The fork carries the bending joint of a robot's wrist between two cheeks and is itself turned by a reducer behind it; 800 are made a year. From the wrist centre, x forward and y along the bending axis, the rear reducer's output meets it at x −248 (130 spigot, nine M10 and three 10 mm pins on 98, and an 80 × 21 bearing inside), its fixed case, 160 mm across, reaching forward to x −252 out of a fixed housing that ends at x −267. A hose holder grips the neck at x −235. Each cheek has its outer face at y ±104, with a 160 mm bore and twelve M8 on 176 for a reducer or bearing hub, and a 70 mm bore with four M6 on 82 at x −167.5 for a gear cartridge; the part between the cheeks is 127 mm wide, sweeps a radius of 117 mm at its rear and folds ±122.5°. Each outer face also carries a belt's tension roller and the belt's cover, on one M6 thread each: at x −104, z 16.6 and at x −100, z −52 on the −y side, and with z reversed on the other. For zeroing, two gauge cartridges M8 × 1 are screwed in: one in the collar (A4, the rear joint), over a notch in the fixed case at x −258, and one in the rim of the +y cheek (A5, the bending joint), over a pin in the part between the cheeks. It carries 2,943 N, 480 mm ahead of the centre, and 3.4 kN m of twist, holds oil and is hosed down.

Crossing bores, an oil room and two stiff cheeks in one piece call for a cored casting. Ductile iron is sand cast and then milled from three sides, so that all bearing seats refer to one another.

The cheeks are 36 mm thick and leave 136 mm between them. Where they are lowest, 112 mm high with the 70 mm bore cut out, the −y cheek bears most of the payload. Its reducer alone holds the joint against 2,943 × 0.48 = 1.41 kN m, as the +y cheek has only a bearing there, and half the weight adds 2,943 / 2 × 0.1675 = 0.25 kN m. That gives 1.66×10⁶ / (36 × (112³ − 70³) / (6 × 112)) = 29 MPa. The twist weighs more. The cheeks' middles are 172 mm apart, so it lifts one and presses down the other with 3.4×10⁶ / 172 = 19.8 kN; 167.5 mm behind the joint that bends each cheek with 3.3 kN m, which gives 3.3×10⁶ / (36 × (112³ − 70³) / (6 × 112)) = 58 MPa. Together they make 87 MPa in the −y cheek, and ductile iron yields at some 250. Seats and stiffness set the size here, not strength.

From the side, each cheek is a 104 mm radius round the joint and a 56 mm radius round the gear bore. Hollow arcs of 120 mm join them and make room for the head as it folds back. Between the cheeks, the tube round the gear bores ends at x −118, just clear of the sweep.

The neck is 160 mm across. Behind it a collar reaches over the fixed reducer case, with 1 mm of gap all round. Pads on the bridge take rubber stops for the joint.

The part in build123d (millimetres):

```python
"""Fork."""

import math
from collections import namedtuple
from functools import cache
from build123d import *

SHOULDER_X, SHOULDER_Z = 350, 675
LINK_L = 1150
POSE = {"A1": 0, "A2": -122, "A3": 147, "A4": 0, "A5": -90, "A6": 0}
STOCK = 4  # on cast faces that are machined
DRAFT = math.tan(math.radians(2))
LEAD_IN = 0.8
PITCH = {3: 0.5, 4: 0.7, 5: 0.8, 6: 1, 8: 1.25, 10: 1.5, 12: 1.75, 14: 2, 16: 2, 20: 2.5, 24: 3}
REAM_RUN = 3  # the drill goes so much deeper than the reamer
CENTRE = [(0, 0)]
WAYS = {"+X": (1, 0, 0), "-X": (-1, 0, 0), "+Y": (0, 1, 0), "-Y": (0, -1, 0), "+Z": (0, 0, 1), "-Z": (0, 0, -1)}


def polar(radius, angle):
    return radius * math.cos(math.radians(angle)), radius * math.sin(math.radians(angle))


def ring(circle, count, start=0):
    """Places spaced evenly on a bolt circle."""
    return [polar(circle / 2, start + k * 360 / count) for k in range(count)]


def groups(circle, count, each, step, start=0):
    """Places on a bolt circle in evenly spaced groups."""
    return [polar(circle / 2, start + g * 360 / count + (k - (each - 1) / 2) * step) for g in range(count) for k in range(each)]


def facing(way, x=0, y=0, z=0):
    """The plane through a point that looks along an axis."""
    return Plane((x, y, z), x_dir=(0, 1, 0) if way[1] == "X" else (1, 0, 0), z_dir=WAYS[way])


Seat = namedtuple("Seat", "face d cored depth over at fit", defaults=(0, 0, STOCK + 2, CENTRE, False))
Holes = namedtuple("Holes", "face at d depth finish through pitch point sink", defaults=("", False, 0, 0.36, 0))
Groove = namedtuple("Groove", "face d depth way_in at", defaults=(CENTRE,))
Reducer = namedtuple("Reducer", "length carrier body flange flange_z race bore crank_at sun case_bolt case_at head_z bolt at notch ratio")
A1_GEAR = Reducer(130, 330, 380, 450, (22, 85), (145, 170), 120, 100, 58, 12, ring(416, 24, 7.5), 50, 16, ring(260, 16, 11.25), (30, 13.5), 64)
A2_GEAR = Reducer(125, 280, 320, 380, (10, 85), (128, 146), 56, 72, 15, 12, ring(352, 24, 7.5), 50, 16, groups(236, 4, 4, 14), (-75, 62), 257)
A3_GEAR = Reducer(105, 240, 270, 330, (8, 70), (110, 124), 34, 58, 12, 10, ring(302, 24, 7.5), 38, 12, groups(200, 3, 6, 15, 60), (90, 19), 251)
WRIST_GEAR = Reducer(68, 130, 160, 190, (42, 60), (56, 68), 47, 42, 22, 8, ring(176, 12), 60, 10, groups(98, 3, 3, 20, 60), (15, 10), 119)
SHEAR_PIN_D = 10
SHEAR_PIN_SUNK = 12.5
SHEAR_PINS = ring(98, 3)
BASE_H, BASE_SEAT_Z, BASE_DECK_Z = 210, 205, 172
GAUGE_BLOCK_T = 20
SKIRT_R = 226
A2_FACE_Y = -65
A3_FACE_H = 205
ELBOW_R = 168
A4_FACE_X = -248
NECK_R, CROSS_X, CROSS_R, CHEEK_R, CHEEK_Y = 80, -167.5, 56, 104, (68, 104)
COLLAR_R, COLLAR_X = 95, (-266, -249)  # of the neck, over the A4 reducer's case
FORK_SIDE = [(0, 0, CHEEK_R), (-165, 176, -120), (CROSS_X, 0, CROSS_R), (-165, -176, -120)]
CARTRIDGE_D = 70
CARTRIDGE_BOLTS = ring(82, 4, 45)
ROLLER_AT = (-100, 16.6)
ROLLER_THROW = -4
ROLLER_BOLT = (ROLLER_AT[0] + ROLLER_THROW, ROLLER_AT[1])
COVER_TIE = (-100, -52)
A5_STOP, A5_STOP_Z = (-153, 22), 53  # a pad on each side of the fork's bridge, met at 124 degrees; the castings meet at 126
PLUG_THREAD = (14, 1.5)
FORK_PORT, FORK_PORT_Z = (-178, -30), 57


def radial(radius, angle, y):
    x, z = polar(1, angle)
    return (radius * x, y, radius * z), (x, 0, z)


OIL_PORTS = {
    "base": [((*polar(54, -45), BASE_DECK_Z - STOCK), (0, 0, -1), 38)],
    "column": [((138, 110, 396), (0, 0, 1), 27), ((*polar(SKIRT_R, 30), 343), (*polar(1, 30), 0), 43)],
    "link": [(*radial(193, angle, -194), 42) for angle in (180, 250)],
    "arm": [*[(*radial(ELBOW_R, angle, -96), 42) for angle in (60, 120)], ((-174, 80, 100), (0, 0, 1), 46), ((-174, 30, -224), (0, 0, -1), 44)],
    "fork": [((*FORK_PORT, side * FORK_PORT_Z), (0, 0, side), 25) for side in (1, -1)],
    "swivel": [((0, 0, side * 75), (0, 0, side), 40) for side in (1, -1)],
}
GAUGE_THREAD, SHORT_GAUGE, LONG_GAUGE = (8, 1), 22, 36
A2_GAUGE_ANGLE, A3_GAUGE_ANGLE, A5_GAUGE_ANGLE = A2_GEAR.notch[0] - POSE["A2"], 360 - POSE["A3"] - A3_GEAR.notch[0], 15


def aimed(plane, radius, angle, z=0, slant=0):
    """The plane of a cartridge's tip: it looks away from the axis of that plane, and leans toward its z."""
    return Plane(plane.location * Rot(0, 0, angle) * Pos(radius, 0, z) * Rot(0, 90 - slant, 0))


GAUGES = {
    "A1": (facing("+Z", y=A1_GEAR.notch[1] + BASE_SEAT_Z - BASE_H, z=GAUGE_BLOCK_T - SHORT_GAUGE), SHORT_GAUGE, (2, 22)),
    "A2": (aimed(facing("-Y", SHOULDER_X, A2_FACE_Y, SHOULDER_Z), A2_GEAR.flange / 2 + 1, A2_GAUGE_ANGLE, A2_GEAR.notch[1]), LONG_GAUGE, (6, 25)),
    "A3": (aimed(facing("-Y", LINK_L, -A3_FACE_H), A3_GEAR.flange / 2 + 3, A3_GAUGE_ANGLE, -A3_GEAR.notch[1]), SHORT_GAUGE, (4, 21)),
    "A4": (aimed(facing("-X", A4_FACE_X), WRIST_GEAR.body / 2 + 1, *WRIST_GEAR.notch), SHORT_GAUGE, (0, 14)),
    "A5": (aimed(facing("-Y"), 73, A5_GAUGE_ANGLE, -74, -20), LONG_GAUGE, (5, 35)),
    "A6": (aimed(Plane.XY, WRIST_GEAR.body / 2 + 1, -WRIST_GEAR.notch[0], -1, 40), LONG_GAUGE, (-4, 29)),
}


def gauge_hole(axis):
    tip, _, (low, high) = GAUGES[axis]
    return [Holes(tip.offset(high), CENTRE, GAUGE_THREAD[0], high - low, "tap", True, GAUGE_THREAD[1])]


def half_section(points):
    """A face to revolve about Z, from (radius, z) or (radius, z, blend radius)."""
    with BuildSketch() as section:
        Polygon(*[p[:2] for p in points], align=None)
        for p in points:
            if len(p) > 2 and p[2]:
                fillet(section.vertices().sort_by_distance((p[0], p[1], 0))[0], p[2])
    return Plane.XZ * section.sketch.face()


def turned(points, plane=Plane.XY):
    return Solid.revolve(plane * half_section(points), 360, Axis(plane.origin, plane.z_dir))


def outline(circles, inset=0.0, lean=0.0):
    """Arcs of the circles (x, y, radius, lean) joined by their tangents, set in by inset and by a share of each one's lean."""
    rounds = [(Vector(c[0], c[1]), c[2] - inset - lean * (c[3] if len(c) > 3 else 0)) for c in circles]
    normals = []
    for (a, ra), (b, rb) in zip(rounds, rounds[1:] + rounds[:1]):
        normals.append(math.degrees(math.atan2((b - a).Y, (b - a).X) - math.acos((ra - rb) / (b - a).length)))
    edges = []
    for k, (centre, r) in enumerate(rounds):
        sweep = (normals[k] - normals[k - 1]) % 360 - (360 if r < 0 else 0)
        arc = [centre + Vector(*polar(r, normals[k - 1] + sweep * f)) for f in (0, 0.5, 1)]
        after, r_after = rounds[(k + 1) % len(rounds)]
        edges += [Edge.make_three_point_arc(*arc), Edge.make_line(arc[2], after + Vector(*polar(r_after, normals[k])))]
    return Wire(edges)


def slab(circles, plane, heights, parting=0.0, edge=0.0, inset=0.0):
    """An outline raised between two heights, with draft both ways from the parting and its end edges rounded."""
    low, high = heights
    steps = [(edge * (1 - math.sin(a)), edge * (1 - math.cos(a))) for a in (0, math.pi / 6, math.pi / 3, math.pi / 2)] if edge else [(0, 0)]
    levels = [(low + up, back) for up, back in steps[::-1] if low != parting] + [(parting, 0)] * (low <= parting <= high) + [(high - up, back) for up, back in steps if high != parting]
    return Solid.make_loft([plane.offset(h) * outline(circles, inset + back + DRAFT * abs(h - parting)) for h, back in levels], ruled=True)


def peg(plane, d, heights, at=(0, 0), parting=None):
    """A round boss or core print along the pull, with draft; d is its width at the parting, or at its first height."""
    low, high = heights
    parting = low if parting is None else parting
    levels = sorted({low, high, min(max(parting, min(heights)), max(heights))})
    return turned([(0, levels[0]), *[(d / 2 - DRAFT * abs(h - parting), h) for h in levels], (0, levels[-1])], Plane(plane.from_local_coords((*at, 0)), plane.x_dir, plane.z_dir))


def log(plane, d, low, high):
    """A round boss or core print that lies in the parting."""
    return Solid.make_cylinder(d / 2, high - low, plane.offset(low))


def drafted(plane, low, high, reach=250):
    """The room between two end faces that fall away from the parting; the plane's y is the pull."""
    fall = 0.6 * DRAFT * reach
    ends = [(-reach, low + fall), (0, low), (reach, low + fall), (reach, high - fall), (0, high), (-reach, high - fall)]
    return plane * Solid.extrude(Face(Wire.make_polygon([(-reach, y, z) for y, z in ends])), (2 * reach, 0, 0))


def cutter(cut):
    """What one seat or hole takes away."""
    r = cut.d / 2
    if isinstance(cut, Groove):
        return log(Plane.XY, cut.d, -cut.depth, 0)
    if isinstance(cut, Seat):
        mouth = [(r, -LEAD_IN), (r + LEAD_IN, 0), (r + LEAD_IN, cut.over)] if cut.fit else [(r, cut.over)]
        return turned([(0, -cut.depth), (r, -cut.depth), *mouth, (0, cut.over)])
    if cut.finish == "tap" and not cut.through:
        pitch = cut.pitch or PITCH[cut.d]
        core, end = r - pitch / 2, -cut.depth - 3 * pitch
        return turned([(0, end - cut.point * core), (core, end), (core, -cut.depth), (r, -cut.depth), (r, 0.5), (0, 0.5)])
    if cut.finish == "ream" and not cut.through:
        core, end = (math.floor(cut.d) - 0.3) / 2, -cut.depth - REAM_RUN
        return turned([(0, end - cut.point * core), (core, end), (core, -cut.depth), (r, -cut.depth), (r, 0.5), (0, 0.5)])
    if cut.sink:
        return turned([(0, -cut.depth - 1), (r, -cut.depth - 1), (r, r - cut.sink / 2), (cut.sink / 2 + 0.5, 0.5), (0, 0.5)])
    return turned([(0, -cut.depth - (1 if cut.through else cut.point * r)), (r, -cut.depth - cut.through), (r, 0.5), (0, 0.5)])


def machine(cuts):
    """Takes seats and holes out of the part that is being built."""
    for cut in cuts:
        with Locations(*[cut.face.location * Pos(*at) for at in cut.at]):
            add(cutter(cut), mode=Mode.SUBTRACT)


def oil_holes(casting):
    faces = [(Plane(mouth, z_dir=out), depth) for mouth, out, depth in OIL_PORTS[casting]]
    return [cut for face, depth in faces for cut in (Holes(face, CENTRE, 10, depth, point=0.6), Holes(face, CENTRE, PLUG_THREAD[0], 16, "tap", pitch=PLUG_THREAD[1], point=0.6))]


NECK_FACE = facing("-X", A4_FACE_X)
CHEEK_FACES = {side: facing(way, y=side * CHEEK_Y[1]) for side, way in ((-1, "-Y"), (1, "+Y"))}
CROSS_FACES = {side: facing(way, CROSS_X, side * CHEEK_Y[1]) for side, way in ((-1, "-Y"), (1, "+Y"))}
A5_STOP_FACES = [facing(way, *A5_STOP, side * A5_STOP_Z) for way, side in (("+Z", 1), ("-Z", -1))]
A5_STOP_HOLES = [Holes(face, CENTRE, 6, 10, "tap") for face in A5_STOP_FACES]
FORK_CUTS = [
    *[cut for side in (-1, 1) for cut in (
        Seat(CHEEK_FACES[side], 270, 130, over=STOCK + 3),
        Seat(CROSS_FACES[side], 170, 40, over=STOCK + 3),
        Seat(CHEEK_FACES[side], WRIST_GEAR.body, WRIST_GEAR.body - 10, 40, 0, fit=True),
        Seat(CROSS_FACES[side], CARTRIDGE_D, CARTRIDGE_D - 8, 66, 0, fit=True),
        Holes(CHEEK_FACES[side], WRIST_GEAR.case_at, 8, 16, "tap"),
        Holes(CROSS_FACES[side], CARTRIDGE_BOLTS, 6, 12, "tap"),
        Holes(CHEEK_FACES[side], [COVER_TIE, ROLLER_BOLT], 6, 14, "tap"))],
    Seat(facing("-X", COLLAR_X[0]), 2 * COLLAR_R + 14, 140, over=STOCK + 2),
    Seat(facing("-X", COLLAR_X[0]), WRIST_GEAR.body + 2, 60, A4_FACE_X - 3 - COLLAR_X[0], 0),
    Seat(NECK_FACE.offset(3), WRIST_GEAR.carrier, 60, 3, 0, fit=True),
    Seat(NECK_FACE, 80, 70, 21, 0, fit=True),
    Holes(NECK_FACE, WRIST_GEAR.at, WRIST_GEAR.bolt, 17, "tap"),
    Holes(NECK_FACE, SHEAR_PINS, SHEAR_PIN_D, SHEAR_PIN_SUNK),
]


@cache
def fork_outside():
    inner, outer = CHEEK_Y[0], CHEEK_Y[1] + STOCK + 1.5
    plan = [(120, -outer + 9, 9), (120, -inner - 9, 9), (-152, -inner + 12, -12), (-152, inner - 12, -12), (120, inner + 9, 9), (120, outer - 9, 9), (-240, outer - 9, 9), (-240, -outer + 9, 9)]
    with BuildPart() as fork:
        add(slab(plan, Plane.XY, (-110, 110)))
        extrude(facing("-Y") * Face(outline(FORK_SIDE)), 120, both=True, mode=Mode.INTERSECT)
        add(log(facing("+Y", CROSS_X), 2 * CROSS_R - 13, -inner - 9, inner + 9))
        add([peg(Plane.XY, 26, (-A5_STOP_Z, A5_STOP_Z), A5_STOP, 0), peg(Plane.XY, 32, (-FORK_PORT_Z, FORK_PORT_Z), FORK_PORT, 0)])
        rear = COLLAR_X[0] - STOCK
        add(turned([(0, rear - 3), (COLLAR_R, rear - 3), (COLLAR_R, COLLAR_X[1], 2), (NECK_R, COLLAR_X[1] + 5), (NECK_R, -216, 20), (50, -172), (0, -172)], facing("+X")) & drafted(facing("+X"), rear - 1, 0))
    return fork.part


@cache
def fork_cores():
    """The crossing bores for the mitre gears, and the two cheeks' bores."""
    with BuildPart() as core:
        add(log(facing("+Y", CROSS_X), CARTRIDGE_D - 8, -150, 150))
        add(turned([(0, -41), (30, -41), (37.5, -36), (37.5, 36), (30, 41), (0, 41)], facing("+Y", CROSS_X)))
        add(log(facing("+X"), 73, A4_FACE_X - 50, CROSS_X))
        add(log(facing("+X"), WRIST_GEAR.body + 2 - 2 * STOCK, COLLAR_X[0] - 45, A4_FACE_X - 3 - STOCK))
    return [core.part, log(facing("+Y"), WRIST_GEAR.body - 8, -150, 150)]


with BuildPart() as fork:
    add(fork_outside())
    add(fork_cores(), mode=Mode.SUBTRACT)
    machine(FORK_CUTS + oil_holes("fork") + A5_STOP_HOLES + gauge_hole("A4") + gauge_hole("A5"))

result = fork.part
```
